When a rover's robot arm loses power it sinks slowly, so its folded wrist must rest in a holder on the front wall, and stay there on rough ground. The wall has three M5 threads: take the first as datum, with the second 100 mm to the rover's left and the third 132 mm left and 147 up; the wrist is a drum along the wall, 76 mm across and about 106 long, tilted 4°, with its middle 3 mm left of the datum, 70 above it and 128 out from the wall, and a limb rises from it, while the forearm runs forwards from it at 28° above level. A camera post, 30 mm square, stands 8 mm off the wall, 125 to 155 mm left of the datum, and ends 27 above it. The arm lifts the wrist out forwards at 35° above level, and presses down with up to 120 N on bumps; a flat optical sensor, 26 x 18 mm with two screws 16 mm apart and a range of 5 to 80 mm, must see the limb from the right, 147 mm above the datum. Two are needed a year.

The holder is an open trough with a lip, bracketed off a wall. Powder printing in PA12 makes it in one piece, and the nylon won't scratch the arm.

The trough is 128 mm wide inside, which leaves at least 9 mm at each end of the tilted drum. At the drum's middle the floor is 7 mm away and the lip 3, but at its low end the lip is under 1, so the arm must park exactly. At the front a 10 mm lip stops the drum rolling out. The lip's inner slope is 30°, and the wrist leaves at 35°, so it clears.

On bumps, 120 N at 128 mm brings 15 Nm to the wall. The floor is therefore about 18 mm thick there and 5 at the front, on an 8 mm back plate. The lower two screws sit in slots. The plate's lower left corner lies behind the camera post, so the holder goes on first. At its full 8 mm it would leave no gap there, and a print that comes out 0.3 mm thick would push the post outwards, so that corner has a recess in its front face, 1 mm deep, 28 wide and 40 high. Even such a print then clears the post by 0.7 mm.

The sensor looks through a 9 mm window. The limb is 45 mm away and the far wall 133, beyond its range.

The model, in build123d:

```python
"""Wrist cradle. The wrist's barrel lies behind a lip, which keeps the unpowered arm in.

The origin is the rover's, on the ground: +x is its left, -y forward and z up. The datum thread is at x = -140, z = 768, in the wall's face at y = -432.
"""

import math
from build123d import *

NX = (-1, 0, 0)
NY = (0, -1, 0)
PZ = (0, 0, 1)
CUT = Mode.SUBTRACT
CLEAR = {2.5: 2.9, 3: 3.4, 4: 4.5, 5: 5.5, 6: 6.6, 8: 9, 10: 11}  # ISO 273 medium
NOSE_Y = -440
NOSE_T = 8
FRONT_Y = NOSE_Y + NOSE_T
CRADLE_X, CRADLE_Z, CRADLE_W, CRADLE_DEPTH, CRADLE_T = -139, 793, 128, 128, 8
CRADLE_LIP_L, CRADLE_LIP_H, CRADLE_LIP_ANGLE = 23, 10, 30  # the shoulder lifts the wrist out at 35 degrees


def spots(points, way=PZ):
    return [Plane(origin=p, z_dir=way).location for p in points]


def grid(xs, ys, zs, way=PZ):
    xs, ys, zs = (v if isinstance(v, (tuple, list)) else [v] for v in (xs, ys, zs))
    return spots([(x, y, z) for x in xs for y in ys for z in zs], way)


def pm(half, middle=0):
    return (middle - half, middle + half)


def within(frame, places):
    return [frame * p for p in places]


def block(x, y, z, r=0, mode=Mode.ADD, on=Plane.XY):
    """A box between the spans x, y and z, its upright edges rounded by r."""
    with BuildSketch(on.offset(z[0])) as sketch:
        with Locations((sum(x) / 2, sum(y) / 2)):
            RectangleRounded(x[1] - x[0], y[1] - y[0], r) if r else Rectangle(x[1] - x[0], y[1] - y[0])
    extrude(sketch.sketch, z[1] - z[0], dir=on.z_dir, mode=mode)


def boss(d, z, at=(0, 0), mode=Mode.ADD, on=Plane.XY):
    with BuildSketch(on.offset(z[0])) as sketch:
        with Locations(at):
            Circle(d / 2)
    extrude(sketch.sketch, z[1] - z[0], dir=on.z_dir, mode=mode)


def prism(points, z, r=0, mode=Mode.ADD, on=Plane.XY):
    with BuildSketch(on.offset(z[0])) as sketch:
        Polygon(*points, align=None)
        if r:
            fillet(sketch.vertices(), r)
    extrude(sketch.sketch, z[1] - z[0], dir=on.z_dir, mode=mode)


def drill(places, d, depth):
    with Locations(*places):
        Cylinder(d / 2, depth, align=(Align.CENTER, Align.CENTER, Align.MAX), mode=CUT)


CRADLE_SCREWS = grid((-140, -40), FRONT_Y - CRADLE_T, 768, NY) + grid(-8, FRONT_Y - CRADLE_T, 915, NY)


def cradle_section(y, x, low, r):
    with BuildSketch(Plane.XZ.offset(-y)) as sketch:
        Polygon((x[0], low), (x[1], low), (x[1], 1000), (x[0], 1000), align=None)
        fillet(sketch.vertices().group_by(Axis.Y)[0], r)
    return sketch.sketch


STOW_SENSOR_PLACE = Pos(CRADLE_X - CRADLE_W / 2 - 5, FRONT_Y - 100, 915) * Plane((0, 0, 0), x_dir=PZ, z_dir=NX).location
CRADLE_SIDE_SCREW = grid(CRADLE_X - CRADLE_W / 2 - 5, FRONT_Y - 55, 930, NX)

back, front, inside = FRONT_Y - CRADLE_T, FRONT_Y - CRADLE_DEPTH, pm(CRADLE_W / 2, CRADLE_X)
tip, crest = front - CRADLE_LIP_L, CRADLE_Z + CRADLE_LIP_H
foot = tip + 2 + CRADLE_LIP_H / math.tan(math.radians(CRADLE_LIP_ANGLE))
with BuildPart() as room:
    extrude(cradle_section(back, inside, CRADLE_Z, 29), back - tip, dir=NY)
    prism([(foot, CRADLE_Z), (tip + 2, crest), (tip, crest), (tip, CRADLE_Z)], pm(300), mode=CUT, on=Plane.YZ)
with BuildPart() as part:
    loft([cradle_section(back, (inside[0] - 5, inside[1] + 22), CRADLE_Z - 18, 24), cradle_section(front, (inside[0] - 5, inside[1] + 5), CRADLE_Z - 5, 36)])
    extrude(part.faces().sort_by(Axis.Y)[0], CRADLE_LIP_L, dir=NY)
    prism([(FRONT_Y, 952), (front, 932), (front, crest + 30), (tip, crest + 2), (tip, 1001), (FRONT_Y, 1001)], pm(300), mode=CUT, on=Plane.YZ)
    add(room.part, mode=CUT)
    block((-218, 10), (758, 945), (-FRONT_Y, -back), 6, on=Plane.XZ)
    block((-18, 20), (750, 798), pm(1, -back), mode=CUT, on=Plane.XZ)  # recess, 1 deep: keeps the corner off the camera post
    drill(CRADLE_SCREWS[2:], CLEAR[5], CRADLE_T)
    with BuildSketch(Plane.XZ.offset(-FRONT_Y)) as slots:
        with Locations(*[(p.position.X - 20, p.position.Z) for p in CRADLE_SCREWS[:2]]):
            SlotOverall(66, CLEAR[5])
    extrude(slots.sketch, CRADLE_T, mode=CUT)
    block(pm(13), pm(9), (-9, 0), 2, on=Plane(STOW_SENSOR_PLACE))
    drill(within(STOW_SENSOR_PLACE, grid(pm(8), 0, 0)), 2.3, 9)
    drill([STOW_SENSOR_PLACE], 9, 9)  # window: the sensor sees the wrist 45 away, and not the far wall at 133
    boss(12, (-14, 0), on=Plane(CRADLE_SIDE_SCREW[0]))
    drill(CRADLE_SIDE_SCREW, 3.3, 14)

result = part.part
```
